An air-operated vacuum valve is shut by a coil spring. The cap closes the top of its air cylinder, backs the spring and stops the piston. Heights are measured from the cylinder's top face, on the piston's axis.

- The cylinder is 44.45 mm square with a 40 mm bore.
- The spring is 33 mm across, of 3.2 mm wire, and bears at 12 mm. It pushes with 330 N when the valve is open.
- The piston's boss, 24.6 mm across, must stop at 12 mm too. Its end has a 0.5 mm chamfer, and right across it a slot 2.4 mm wide and 2 mm deep, which keeps a way open for air at the stop. Air at 0.7 MPa lifts the piston with 844 N, of which the spring takes 330 N.
- Air above the piston must escape freely during a stroke of 0.2 s.
- M4 threads lie on a 35 mm square. Two, on one diagonal, start at the top face and are 10 mm deep, with clearance below. Their screws are 45 mm long and threaded to the head: they must hold the cap until the spring is slack, which is pressed 25 mm short when the valve is shut. The other two belong to the valve's body: they start 46 mm lower and are only 6 mm deep.
- No screw head may stand proud.
- Needed: 360 a year.

The spring and the piston's stop both load the cap's roof, and the screws hold it down at the corners. It is milled from the same square bar size as the cylinder, in 6061-T6, and anodised.

A room 35 mm across and 12 mm deep leaves 1 mm all round the spring. The roof above it is 3 mm thick. Spring and boss press 2.6 and 5.7 mm inside its edge, so the bending stress there is at most about 6 x (330 x 2.6 + 514 x 5.7) / (π x 35 x 3²) = 23 MPa. That is far below what the alloy yields at.

A 2 mm hole through the roof lets the spring's room breathe. Without it, trapped air would work against the piston.

The four counterbores are 6.5 mm deep, more than an M4 head needs. This depth suits a standard 60 mm screw: it reaches 60 - 46 - 8.5 = 5.5 mm into the body's 6 mm thread. With heads sunk just flush, only 3 mm would engage.

The 45 mm screws on the other diagonal reach 45 - 8.5 = 36.5 mm below the cylinder's top face. When the cap has risen 25 mm and the spring is slack, they still reach 11.5 mm down and fill their threads. Screws shorter than 8.5 + 25 = 33.5 mm would let the cap fly off. They are undone last, by turns.

The part in CadQuery (millimetres):

```python
"""KF25 valve cap."""

import cadquery as cq

SQUARE = 44.45
SCREWS = 35
CAP_H = 15
SPRING = 33  # across; it pushes with 225 N when the valve is shut
BLEED_D = 2
CAP_ROOF = 3
CAP_SINK = 6.5
VALVE_CORNER = 4
CLEAR = {4: 4.5}
COUNTERBORE = {4: 7.5}
SPRING_ROOM = SPRING + 2

cap = (
    cq.Workplane("XY")
    .box(SQUARE, SQUARE, CAP_H, centered=(True, True, False))
    .edges("|Z")
    .fillet(VALVE_CORNER)
    .faces("<Z")
    .workplane(origin=(0, 0, 0))
    .hole(SPRING_ROOM, CAP_H - CAP_ROOF)
    .faces(">Z")
    .workplane(origin=(0, 0, CAP_H))
    .hole(BLEED_D)  # vents the spring's room
    .faces(">Z")
    .workplane(origin=(0, 0, CAP_H))
    .rarray(SCREWS, SCREWS, 2, 2)
    .cboreHole(CLEAR[4], COUNTERBORE[4], CAP_SINK)
)

result = cap
```
